Inside a robot's steel hull, a removable electronics tray of about 3 kg rests on one ledge at each side wall, 50 ledges a year, and each ledge is fixed for good to its wall's flat inner face. The tray's underside lies 345 mm above the ground; its two M5 screws at each side go in from above, 45 mm from the wall and 135 mm to either side of the tray's middle. The robot drives over rubble, and nobody can hold a nut under the tray.

Since no nut can be reached, the ledge itself must hold the thread. That sets its thickness: 5 mm of S235 gives M5 more than six turns. The load hardly matters. A quarter of 3 kg, doubled by shock, is 15 N at 45 mm, which bends an ear 36 mm wide with under 5 MPa.

The piece is laser-cut flat, 310 mm long. Two ears reach 57 mm in from the wall, which leaves 12 mm of metal beyond each screw's axis. Between them only a strip 20 mm wide remains, to join the ears and lie along the wall for welding.

The outline is symmetrical and the threads go right through, so the same piece, turned over, serves either wall.

CAD program (FreeCAD, mm):

```python
"""Tray ledge, drawn about the tray's middle: the wall's inner face lies at y = 197, and the tray rests on z = 5."""

import FreeCAD as App
import Part
from FreeCAD import Vector

HULL_Y = 200
HULL_T = 3
LEDGE_T = 5
TRAY = (310, 328)
TRAY_SCREW_X = (-135, 135)
TRAY_SCREW_Y = 152


def slab(corners, thickness):
    """A plate through corners (x, y, r), each rounded by r."""
    points = [Vector(x, y, 0) for x, y, r in corners]
    plate = Part.Face(Part.makePolygon(points + points[:1])).extrude(Vector(0, 0, thickness))
    for radius in sorted({r for x, y, r in corners if r > 0}):
        middles = [Vector(x, y, thickness / 2) for x, y, r in corners if r == radius]
        edges = [e for e in plate.Edges if any((e.CenterOfMass - m).Length < 1e-4 for m in middles)]
        plate = plate.makeFillet(radius, edges)
    return plate


def holes(points, d, depth):
    """Cutters for holes from z = 0 upwards."""
    return [Part.makeCylinder(d / 2, depth, Vector(x, y, 0)) for x, y in points]


INSIDE_Y = HULL_Y - HULL_T

ear = [
    (TRAY[0] / 2 - 52, INSIDE_Y - 20, 6),
    (TRAY[0] / 2 - 36, TRAY_SCREW_Y - 12, 8),
    (TRAY[0] / 2, TRAY_SCREW_Y - 12, 8),
    (TRAY[0] / 2, INSIDE_Y, 0),
]
ledge = slab(ear + [(-x, y, r) for x, y, r in ear[::-1]], LEDGE_T)
ledge = ledge.cut(holes([(x, TRAY_SCREW_Y) for x in TRAY_SCREW_X], 5, LEDGE_T))

result = ledge
Part.show(result)
```
